Four of these clamp a crawler's scanning arm by the dovetail rail on its back, and crews tighten them by hand in gloves. Take the axis of the M6 wing knob and the top face of the bar it screws into as datums. The bar's top reaches 10 mm ahead of the axis and 10 mm behind. The rail's upper flank, at 60° to the rail's face, runs from 12.7 mm ahead and 0.9 mm down to 19 mm ahead and 4.5 mm down, where the rail's back plate begins. A knob gives about 830 N. Together the four must stop the arm from sliding along its rail under 135 N. The place is wet and gritty, and 400 are needed a year.

The jaw works as a small lever. A heel rests on the bar 7 to 10 mm behind the knob, and a nose with the rail's own slope bears on the flank. Between them the underside is relieved 1.2 mm above the bar, so the jaw touches only at its two ends and always grips.

The arms are 8.5 mm and 15.4 mm, so the flank gets 830 × 8.5 / 23.9 = 295 N. At a friction of 0.15 that alone holds 44 N, more than the 34 N of sliding load that is each jaw's share. At the 6.6 mm knob hole, 7.3 mm of thickness and 20 mm of width leave 118 mm³ of section. That gives 295 × 15.4 / 118 = 39 MPa, easy for 6061-T6.

The profile is milled, with 3.2 mm radii in its hollow corners for the cutter. The nose ends 1 mm short of the rail's back plate. Nickel plating resists wear where the rail slides in.

The model, in build123d:

```python
"""Dovetail jaw. The knob's axis stands at x = 0, y = -44, the bar's top lies at z = 49.5, and -y points ahead, to the rail."""

import math
from build123d import *

Z = Vector(0, 0, 1)
CUT = Mode.SUBTRACT
WHEEL_D = 70
AXLE_Z = WHEEL_D / 2
BAR_Y, BAR_TOP = (-56, -34), 49.5
KNOB_Y = -44
JAW_W = 20
JAW_TOP = 58
DOVETAIL_HALF = 14
DOVETAIL_DEEP = 7
DOVETAIL_ANGLE = 60


def at_x(x):
    return Plane.YZ.offset(x)


def seat(point, way, across=None):
    """A place at a point, with its z along way."""
    return Plane(origin=point, x_dir=across, z_dir=way).location


def poly(points, mode=Mode.ADD):
    area = sum(a[0] * b[1] - b[0] * a[1] for a, b in zip(points, [*points[1:], points[0]]))
    Polygon(*(points if area > 0 else points[::-1]), align=None, mode=mode)


def round_corners(sketch, r, hollow=False):
    """Rounds all the sharp corners of a sketch that stand out, or all the hollow ones."""
    found = []
    for face in sketch.faces():
        for corner in face.vertices():
            p = Vector(corner)
            ways = [e % t * s for e in face.edges() for t, s in ((0, 1), (1, -1)) if (e @ t - p).length < 1e-4]
            between = ways[0] + ways[1]
            if between.length > 0.05 and face.is_inside(p + between.normalized() * 0.05) != hollow:
                found.append(corner)
    fillet(found, r)


def turned(*profile):
    """A body of revolution about z from its (radius, z) outline."""
    with BuildPart() as body:
        with BuildSketch(Plane.XZ):
            poly(profile)
        revolve(axis=Axis.Z)
    return body.part


def holes(points, way, *steps, lead=0.0, point=False):
    """Stepped holes, each step a diameter and the depth it reaches, with a lead-in and the drill's point if wanted."""
    r = steps[0][0] / 2
    profile, depth = [(0, 0), (r + lead, 0)] if lead else [(0, 0)], lead
    for d, reach in steps:
        profile += [(d / 2, depth), (d / 2, reach)]
        depth = reach
    profile.append((0, depth + point * steps[-1][0] / 2 / math.tan(math.radians(59))))
    with Locations(*[seat(p, way) for p in points]):
        add(turned(*profile), mode=CUT)


FLANK = DOVETAIL_DEEP / math.tan(math.radians(DOVETAIL_ANGLE))

high, front = AXLE_Z + DOVETAIL_HALF, BAR_Y[0] - DOVETAIL_DEEP + 1
slope = FLANK / DOVETAIL_DEEP
with BuildPart() as jaw:
    with BuildSketch(at_x(0)) as outline:
        poly([(BAR_Y[1], BAR_TOP), (BAR_Y[1], JAW_TOP), (front + 3, JAW_TOP), (front, JAW_TOP - 3), (front, high - slope * (DOVETAIL_DEEP - 1)),
              (BAR_Y[0] + 3, high + 3 * slope), (BAR_Y[1] - 6, high + 3 * slope), (BAR_Y[1] - 3, BAR_TOP)])
        round_corners(outline, 3.2, hollow=True)
    extrude(amount=JAW_W / 2, both=True)
    holes([(0, KNOB_Y, JAW_TOP)], -Z, (6.6, JAW_TOP - BAR_TOP))

result = jaw.part
```
